The rear cover of a 32-inch display is held by six screws that run right through to the front frame. Between cover and frame lies a metal tray, and the space behind the tray is empty. This part bridges it at each screw.
- Datum: the tray's rear face. The tray is 2 mm aluminium with a 4.5 mm hole.
- The cover's inner face is 27.0 mm behind the datum. The cover is 3 mm ABS and may be routed up to 0.8 mm deep from inside.
- Screw: M4, put in from the rear; its thread is in the frame.
- Tightening pull: 500 N. The cover must not dish.
- When a fitter takes the cover off, nothing may drop out.
- 600 pieces a year.

What is asked for is a spacer that stays with the cover. I turn it from ABS rod, since the cover is ABS too and one glue suits both.

It is a plain sleeve, 14 mm across with a 4.5 mm hole for the M4 screw. That leaves 138 mm² of face, so 500 N presses with 3.6 MPa, which ABS bears.

A sleeve glued on a flat face could wander before the glue sets. It therefore stands in a pocket routed 0.8 mm deep in the cover, which also fixes its place over the tray's hole. The length follows: 27.0 mm of gap plus 0.8 mm of pocket, less 0.1 mm for the glue, makes 27.7 mm.

The part in OpenSCAD (millimetres):

```openscad
// Cover boss.

$fn = 96;

eps = 0.01;

WALL = 3;  // vacuum-formed shells
BOND = 0.1;  // glue line
COVER_BACK = -62;
BOSS_SINK = 0.8;
TRAY_Z = -30;
TRAY_T = 2;
BOSS_D = 14;

COVER_BOSS_L = TRAY_Z - TRAY_T - COVER_BACK - WALL + BOSS_SINK - BOND;
hole = 4.5;  // M4 clearance hole

module tube(d, hole, length) {
    difference() {
        cylinder(d = d, h = length);
        translate([0, 0, -eps])
            cylinder(d = hole, h = length + 2 * eps);
    }
}

tube(BOSS_D, hole, COVER_BOSS_L);
```
